Both ends of a 25 mm wide toothed belt must be held on a linear carriage, which the belt pulls with up to 2,200 N in either direction. A bought toothed plate, 160 by 50 by 10 mm, grips the teeth; our piece is the flat back that it is drawn against. The plate has four M6 holes, 110 apart along the belt and 34 across it. The belt's middle runs 26 mm from the carriage's back face, and the beam's face is 53 mm from it. Beside the belt's smooth back there are 21.5 mm before the rail's ball blocks. The carriage is 20 mm aluminium plate, open to screws from its front. Two axes on each machine use this piece, which makes 40 a year.

Standard flat bar of 50 by 20 mm fits the gap almost as it comes: 1.5 mm remains to the ball blocks and 3 mm to the beam. So I saw aluminium bar to 160 mm, the length of the toothed plate, and only drill and tap it.

Four M6 threads go through the 20 mm thickness, in the plate's pattern. They stand 34 mm apart across the belt, so the 25 mm belt passes between the screws with 1.5 mm on each side.

Three M8 threads, 28 mm apart, enter the edge that lies on the carriage. They sit in the middle of the thickness with 6 mm of metal on each side. At full pull each carries 2,200 / 3 = 733 N across its axis, which the friction of a tightened M8 screw holds.

Without these seven threads the bar could be screwed to neither the toothed plate nor the carriage. The M6 ones stand 9 and 43 mm from the edge on the carriage, 55 mm to each side of the middle of the length. The M8 ones stand at that middle and 28 mm to each side of it, with 22.5 mm of full thread for M8x40 screws through the 20 mm carriage.

CAD program (FreeCAD, mm):

```python
"""Belt clamp. z = 0 is the beam's face, and the carriage's back face is at z = 53; x = 0 is the belt's smooth back, y = 0 the middle of the length."""

import FreeCAD as App
import Part
from FreeCAD import Vector
from math import radians, tan

PITCH = {4: 0.7, 5: 0.8, 6: 1, 8: 1.25, 10: 1.5, 12: 1.75, 16: 2, 20: 2.5, 32: 1.5}
BLOCK_H = 40
SPACER_T = 13
CARRIAGE_Z = BLOCK_H + SPACER_T
CLAMP_PLATE = (160, 50, 10)
CLAMP_T = 20


def screw_holes(part, piece):
    """Drills the holes that HOLES lists for a piece."""
    for mouth, inward, d, depth, thread in HOLES[piece]:
        mouth, inward = Vector(*mouth), Vector(*inward)
        drill = Part.makeCylinder(d / 2, depth, mouth, inward)
        if thread == "blind":
            core, bottom = (d - PITCH[d]) / 2, depth + 3 * PITCH[d]
            drill = drill.multiFuse([
                Part.makeCylinder(core, bottom - depth, mouth + inward * depth, inward),
                Part.makeCone(core, 0, core / tan(radians(59)), mouth + inward * bottom, inward),
            ])
        part = part.cut(drill)
    return part


def make_belt_clamp():
    # Back of the belt's clamp, on the carriage
    part = Part.makeBox(
        CLAMP_T, CLAMP_PLATE[0], CLAMP_PLATE[1],
        Vector(0, -CLAMP_PLATE[0] / 2, CARRIAGE_Z - CLAMP_PLATE[1]),
    )
    return screw_holes(part, "Belt clamp")


# Each hole: its mouth, the way in, the thread's size, its depth and its kind
HOLES = {}
HOLES["Belt clamp"] = [
    *[((0, y, z), (1, 0, 0), 6, CLAMP_T, "through") for y in (-55, 55) for z in (CARRIAGE_Z - 43, CARRIAGE_Z - 9)],  # for the toothed plate
    *[((CLAMP_T / 2, y, CARRIAGE_Z), (0, 0, -1), 8, 22.5, "blind") for y in (-28, 0, 28)],  # for the carriage
]

result = make_belt_clamp()
Part.show(result)
```
